Four of these stand on a drone's top plate, 200 a year in all. Each clamps the plate to a threaded post beneath it and holds up one corner of the plastic canopy. Zero is the face of a washer with a 4.3 mm hole; washer and plate together are 4.5 mm thick, and below them is an M4 thread 8 mm deep. At 31 mm the canopy rests on a rubber grommet, 9 mm across with a 3 mm bore and 5.5 mm high, under an M3 nut with 7 mm of thread. The canopy's moulding leaves a 14 mm space round the post. Flight loads pull on the M4 joint with about 470 N. It must be tightened from the side, as the top is in use.

This is a spacer with a stud at each end, so one turned piece replaces a spacer and two loose screws. The lower stud carries the arm's load: 470 N on the 8.8 mm² stress area of an M4 thread is 53 MPa before tightening. I use 7075, which leaves good room for the preload.

The lower stud is 10.5 mm long. After the washer and plate, 6 mm engages, and it can't bottom in an 8 mm thread.

The body is 7 mm across and 31 mm high. It sits squarely on the washer and carries the grommet, with 3.5 mm of air to the canopy all round. A 3 mm pin continues through the grommet and 6.5 mm beyond, threaded at the end for the nut.

A 2.6 mm cross hole at 20 mm takes a bar for tightening, so the post needs no flats and stays a lathe part with one drilled hole.

CAD program (build123d, mm):

```python
"""Canopy post. Its stud clamps the top plate to the pivot post."""

from build123d import *

ARM_Z = 295
PLATE_T, PLATE_GAP = 2, 36
TOP_Z = ARM_Z + PLATE_GAP / 2
DECK_Z = TOP_Z + PLATE_T
RED_WASHER = (11, 2.5)
CANOPY_WALL = 1.5
PEDESTAL_Z = 352
GROMMET = (9, 2)
POST_D = 7
TOMMY_D = 2.6
TOMMY_Z = 20
POST_Z = DECK_Z + RED_WASHER[1]
POST_H = PEDESTAL_Z - CANOPY_WALL - GROMMET[1] - POST_Z


def half_section(profile):
    """The sketch of a turned piece, from (radius, z) corners."""
    with BuildSketch(Plane.XZ) as section:
        with BuildLine():
            Polyline(profile, close=True)
        make_face()
    return section.sketch


def facing(origin, normal):
    return Plane(origin, z_dir=normal).location


POST_STUD, POST_PIN, POST_TIP = 10.5, 2 * GROMMET[1] + CANOPY_WALL, 6.5
CANOPY_POST_PROFILE = [(0, -POST_STUD), (1.5, -POST_STUD), (2, 0.5 - POST_STUD), (2, 0), (POST_D / 2 - 0.3, 0), (POST_D / 2, 0.3), (POST_D / 2, POST_H - 0.3), (POST_D / 2 - 0.3, POST_H),
                       (1.5, POST_H), (1.5, POST_H + POST_PIN + POST_TIP - 0.4), (1.1, POST_H + POST_PIN + POST_TIP), (0, POST_H + POST_PIN + POST_TIP)]

with BuildPart() as post:
    revolve(half_section(CANOPY_POST_PROFILE), Axis.Z)
    with Locations(facing((0, 0, TOMMY_Z), (1, 0, 0))):  # for a 2.5 bar to tighten it by
        Hole(TOMMY_D / 2)

result = post.part
```
